A sliding tailstock on a router has to stay put while its centre presses on the work. Two clamps, at opposite ends of its base, lock it to two guide shafts. Heights are from the shaft's axis.

- The shaft is 16 mm in diameter and supported from below along its whole length. The support is 8 mm wide from −4 to −10 mm, and 10 mm wide at −12 mm.
- The tailstock's base plate lies between +20 and +30 mm. Its end face has an M5 thread at +25 mm, 8 mm to one side of the shaft.
- Thrust along the shafts is 1,000 N, shared by both clamps.
- The clamp must slide freely when released, and lock with a hand key from the side.
- Space along the shaft: 25 mm.
- Needed: 300 a year.

Because the shaft is supported from below, the clamp can only grip its sides. It is a block of S235, 45 × 20 × 64 mm, milled from bar and blackened. The bore is 16.05 mm, open downward through an 11 mm mouth that widens to 18 mm around the support.

A 1.5 mm slit runs up from the bore to a 7 mm relief hole 38 mm above the axis. The 10.5 mm of steel over that hole is the hinge. An M8 cross screw at +15 mm draws the two jaws together.

Each clamp holds 500 N. At a friction of 0.1 that needs 2.5 kN on each side of the shaft, or 3.7 kN in the screw by the levers of 32 and 47 mm. The screw must also bend the hinge to close the 0.05 mm of play, so about 10 N m on the key is a first estimate, to be tested.

The M5 fixing screw passes through one jaw only, which leaves the other free to move.

CAD program (build123d, mm):

```python
"""Shaft clamp. Slit from the shaft to a relief hole; the cross screw draws its jaws shut."""

from build123d import *

RIGHT = (1, 0, 0)
FRONT = (0, 1, 0)
REAR = (0, -1, 0)
UP = (0, 0, 1)
CUT = Mode.SUBTRACT
CLEAR = {3: 3.4, 4: 4.5, 5: 5.5, 6: 6.6, 8: 9, 10: 11}  # clearance holes
SINK = {3: (6.5, 3.5), 4: (8, 4.5), 5: (9.5, 6), 6: (11, 7), 8: (15, 9)}  # counterbores: diameter, depth


def pair(reach, about=0):
    return (about - reach, about + reach)


BUSH_TOP = 20
TAIL_PLATE = 10
CLAMP, CLAMP_SCREW_Z, CLAMP_FIXING = (45, 20, 64), 15, (8, BUSH_TOP + TAIL_PLATE / 2)
CLAMP_BORE, CLAMP_SLIT, CLAMP_RELIEF, CLAMP_UNDER = 16.05, 1.5, (7, 38), -12  # relief: diameter, height


def frame(at, z=UP, x=None):
    """A place whose z axis points along z."""
    x = x or (RIGHT if abs(Vector(z).X) < 0.99 else FRONT)
    return Location(Plane(origin=at, x_dir=x, z_dir=z))


def block(x, y, z, mode=Mode.ADD):
    with Locations((min(x), min(y), min(z))):
        Box(abs(x[1] - x[0]), abs(y[1] - y[0]), abs(z[1] - z[0]), align=Align.MIN, mode=mode)


def rods(points, way, d, length, mode=Mode.ADD):
    with Locations(*[frame(p, way) for p in points]):
        Cylinder(d / 2, length, align=(Align.CENTER, Align.CENTER, Align.MIN), mode=mode)


def holes(points, way, d, depth, sink=None):
    """Holes that enter at the points; sink is a counterbore's diameter and depth."""
    rods(points, way, d, depth, CUT)
    if sink:
        rods(points, way, *sink, CUT)


def outline(points):
    """A face through (u, v) or (u, v, corner radius)."""
    with BuildSketch(mode=Mode.PRIVATE) as sketch:
        Polygon(*[p[:2] for p in points], align=None)
        for u, v, radius in (p for p in points if len(p) == 3):
            fillet(sketch.vertices().sort_by_distance((u, v, 0))[0], radius)
    return sketch.sketch


def mirrored(half):
    """A whole outline from its half at positive u."""
    return half + [(-p[0], *p[1:]) for p in half[::-1]]


def prism(axis, ends, shape, mode=Mode.ADD):
    """Extrudes an outline along an axis; its coordinates are (y, z), (x, z) or (x, y)."""
    plane = {"x": Plane.YZ.offset(min(ends)), "y": Plane.XZ.offset(-max(ends)), "z": Plane.XY.offset(min(ends))}[axis]
    extrude(plane * (outline(shape) if isinstance(shape, list) else shape), abs(ends[1] - ends[0]), dir=plane.z_dir, mode=mode)


CLAMP_OUTLINE = mirrored([(5.5, 0, 5), (5.5, -6), (9, CLAMP_UNDER), (CLAMP[0] / 2, CLAMP_UNDER), (CLAMP[0] / 2, CLAMP_UNDER + CLAMP[2], 2)])

w, t, _ = CLAMP
with BuildPart() as part:
    prism("y", pair(t / 2), CLAMP_OUTLINE)
    holes([(0, -t / 2, 0)], FRONT, CLAMP_BORE, t)
    holes([(0, -t / 2, CLAMP_RELIEF[1])], FRONT, CLAMP_RELIEF[0], t)
    block(pair(CLAMP_SLIT / 2), pair(t / 2), (0, CLAMP_RELIEF[1]), CUT)
    holes([(-w / 2, 0, CLAMP_SCREW_Z)], RIGHT, CLEAR[8], w / 2, SINK[8])
    holes([(0, 0, CLAMP_SCREW_Z)], RIGHT, 8, w / 2)
    holes([(CLAMP_FIXING[0], t / 2, CLAMP_FIXING[1])], REAR, CLEAR[5], t, SINK[5])

result = part.part
```
